Design the rod that joins an air piston to the clevis of a crimping toggle. The clevis seat and the piston's front face are 47.3 mm apart, and the rod travels 20 mm rearward from rest.

- Piston: an 8.1 mm hole through 11 mm of metal, whose front 2 mm are widened to 10.4 mm for an O-ring 8 x 1.5 round the stud, then a 1.6 mm washer and a 9.2 mm M8 locknut. The rod may end up to 25 mm behind the piston's front face.
- Clevis: 14 mm across, with an M8 stud 11 mm long. It is screwed on last, since the rod enters its cover from inside. Its pin is 13 mm ahead of the seat.
- Cover: a rubber seal for a 14 mm rod, whose groove begins 25.6 mm behind the clevis seat at rest, and a bronze bush of 14 mm bore from 31.3 mm on.

The pull is 3,411 N, up to 9° off the axis at the clevis pin. Air is oiled; 25 strokes a minute, all shift. Quantity: 1,000 a year.

The rod slides in rubber and bronze all day, so its surface matters as much as its strength. It is turned from C45, ground to 13.93 mm and hard chromed 0.02 mm thick, which gives 13.97 mm in the 14 mm bush. The threads are masked.

The rear end steps down to an M8 stud, and the shoulder seats the piston. The stud is 23 mm long and ends 1.2 mm past the locknut. Only its last 13 mm are threaded: the 10 mm next to the shoulder stay plain, since the piston's O-ring would leak on a thread. Its stress is 3,411 / 36.6 = 93 MPa. The side pull, 3,411 × tan 9° = 540 N, acts 44 mm ahead of the bush and bends the rod there with 540 × 44 / 269 = 88 MPa. C45 carries both.

The front end is tapped M8, 14 mm deep, so nothing on it is thicker than the rod and it passes through seal and bush. Two flats, 12 mm across, hold the rod while the clevis is tightened. They are only 4.5 mm long, so at full stroke they stop 1.1 mm short of the seal's groove. Each flat ends in a step 1 mm high, which if left sharp can cut the seal when the rod is pushed through it. These two edges therefore have a 0.5 mm radius, which still leaves 0.6 mm to the groove.

CAD program (build123d, mm):

```python
"""Piston rod."""

from math import acos, atan2, degrees, radians, sqrt, tan
from build123d import *

CORE = {2.5: 2.05, 3: 2.5, 4: 3.3, 6: 5, 8: 6.8}
PIN_PLAY = 0.03
THREAD_CHAMFER = 0.8
DRILL_POINT = 118
BASE_T = 6.35  # stock plate
ROD_D = 14
ROD_CHROME = 0.02
ROD_GROUND_D = ROD_D - PIN_PLAY - 2 * ROD_CHROME
COVER_H = 88
AXIS_Z = BASE_T + COVER_H / 2
COVER_FRONT = 31
FRONT_COVER_T = 18
BARREL_FRONT = COVER_FRONT + FRONT_COVER_T
SPIGOT_L = 5
BUMPER_T = 2
BUMPER_SUNK = 1
PISTON_FRONT = BARREL_FRONT + SPIGOT_L + BUMPER_T - BUMPER_SUNK
ROD_THREAD = 8
ROD_STUD_L = 23
ROD_TAPPED = 14
ROD_DRILLED = 18
ROD_FLATS, ROD_FLATS_L = 12, 4.5
FLAT_EDGE_R = 0.5  # the seal slides over this edge when the rod is fitted
IRIS = Vector(-80.5, 66)
HEAD_BOLT = Vector(-43, 31)
DRIVE_PIN = Vector(-41, 79.5)
LEVER_KNEE, LEVER_TAIL = 15.5, Vector(27, -23)  # from the drive pin, x toward the knee
THRUST_L, PUSH_L = 45, 21
CLEVIS_L = 13


def polar(length, angle):
    return Vector(length, 0).rotate(Axis.Z, angle)


def heading(way):
    return degrees(atan2(way.Y, way.X))


def apex(a, from_a, b, from_b):
    """The place so far from a and from b, left of the way from a to b."""
    base = (b - a).length
    return a + polar(from_a, heading(b - a) + degrees(acos((from_a**2 + base**2 - from_b**2) / (2 * from_a * base))))


def toggle(turn):
    """Drive pin, knee, lever tail and clevis pin, with the ring turned so far from open."""
    pin = IRIS + (DRIVE_PIN - IRIS).rotate(Axis.Z, -turn)
    knee = apex(pin, LEVER_KNEE, HEAD_BOLT, THRUST_L)
    tail = pin + LEVER_TAIL.rotate(Axis.Z, heading(knee - pin))
    return pin, knee, tail, Vector(tail.X + sqrt(PUSH_L**2 - (tail.Y - AXIS_Z) ** 2), AXIS_Z)


_, KNEE, TAIL_PIN, CLEVIS_PIN = toggle(0)
ROD_FRONT = CLEVIS_PIN.X + CLEVIS_L
ROD_L = PISTON_FRONT - ROD_FRONT
UP = (Align.CENTER, Align.CENTER, Align.MIN)
DOWN = (Align.CENTER, Align.CENTER, Align.MAX)


def drilling(d, depth, thread=0, thread_depth=0):
    """A blind hole along -z with its drill point, tapped if a thread is given."""
    with BuildPart(mode=Mode.PRIVATE) as part:
        Cylinder(d / 2, depth, align=DOWN)
        with Locations((0, 0, -depth)):
            Cone(0, d / 2, d / 2 / tan(radians(DRILL_POINT / 2)), align=DOWN)
        if thread:
            Cylinder(thread / 2, thread_depth, align=DOWN)
    return part.part


def spanner_flat():
    """The cut for the flat toward +x, which leaves a rounded edge on the rod behind it."""
    with BuildPart(mode=Mode.PRIVATE) as shoulder:
        with Locations((0, 0, ROD_FLATS_L)):
            Cylinder(ROD_GROUND_D / 2 + 0.001, ROD_L, align=UP)  # a micron proud, so that the cut is clean
        fillet(shoulder.edges().sort_by(Axis.Z)[0], FLAT_EDGE_R)
    with BuildPart(mode=Mode.PRIVATE) as part:
        with Locations((ROD_FLATS / 2, 0, 0)):
            Box(ROD_D, ROD_D, 2 * ROD_FLATS_L, align=(Align.MIN, Align.CENTER, Align.MIN))
        add(shoulder.part, mode=Mode.SUBTRACT)
    return part.part


with BuildPart() as part:
    Cylinder(ROD_GROUND_D / 2, ROD_L, align=UP)
    Cylinder(ROD_THREAD / 2, ROD_L + ROD_STUD_L, align=UP)
    ends = part.edges().filter_by(GeomType.CIRCLE).sort_by(Axis.Z)
    chamfer([ends[0], ends[-1]], THREAD_CHAMFER)
    add(drilling(CORE[ROD_THREAD], ROD_DRILLED, ROD_THREAD, ROD_TAPPED), rotation=(180, 0, 0), mode=Mode.SUBTRACT)
    with PolarLocations(0, 2):
        add(spanner_flat(), mode=Mode.SUBTRACT)

result = part.part
```
